- Clear window for a wide-angle camera that looks straight down from an underwater vehicle, 100 m deep.
- Datum: the housing's sealing face, z = 0, outward positive.
- Housing: the face runs from 38 to 47 mm across. Outside it is a step, 1.5 mm deep, with a 47 x 2 O-ring. A nose 38 mm across stands up to +14 inside the window.
- Threaded ring: presses down at +2.5, with a 48.4 mm opening and room for 54 mm beneath. Its M54 x 1 thread, 52.9 mm inside, has to pass over the window's edge.
- A soft ring round the lens, 14 mm bore and 1.5 mm cord, has its middle at +27.95. It must touch the window all round, to keep stray light out.
- It is the vehicle's lowest point, and may be scratched.
- 25 a year.

The camera sits on a tall nose, so a plain half sphere would meet it too low. I put the half sphere on a straight collar 9 mm high. Its inside radius is 21 mm, which clears the nose by 2 mm at its side and 1.35 mm at its top edge, and presses the soft ring by about 0.2 mm.

Acrylic can be turned and polished clear again after scratches, and 25 a year doesn't justify a mould. The wall is 3 mm. At 1 MPa the collar carries 1 × 24/3 = 8 MPa and the sphere half of that, far below acrylic's strength of about 70 MPa.

A flange 52.6 mm across and 2.5 mm thick lies under the threaded ring and covers the O-ring. The foot bears on the housing between 42 and 47 mm, so depth presses it onto metal: 1,735 N on 349 mm², or 5 MPa.

The model, in OpenSCAD:

```openscad
// Bottom dome.

$fn = 96;

BOTTOM_DOME_R = 24;
DOME_WALL = 3;
DOME_FLANGE = 2.5;
BOTTOM_DOME_RISE = 9;
BOTTOM_THREAD = 54;

r = BOTTOM_DOME_R;
flange = BOTTOM_THREAD / 2 - 0.7;
inner = BOTTOM_DOME_R - DOME_WALL;
rise = BOTTOM_DOME_RISE;

// Points (radius, z) of an arc around the dome's centre, between two angles.
function dome_arc(radius, from, to, steps = $fn / 4) = [
    for (i = [0 : steps])
        let (a = from + (to - from) * i / steps)
        [radius * cos(a), rise + radius * sin(a)]
];

rotate_extrude()
    polygon(concat(
        dome_arc(r, 0, 90),
        dome_arc(inner, 90, 0),
        [
            [inner, 0],
            [flange, 0],
            [flange, DOME_FLANGE],
            [r, DOME_FLANGE]
        ]
    ));
```
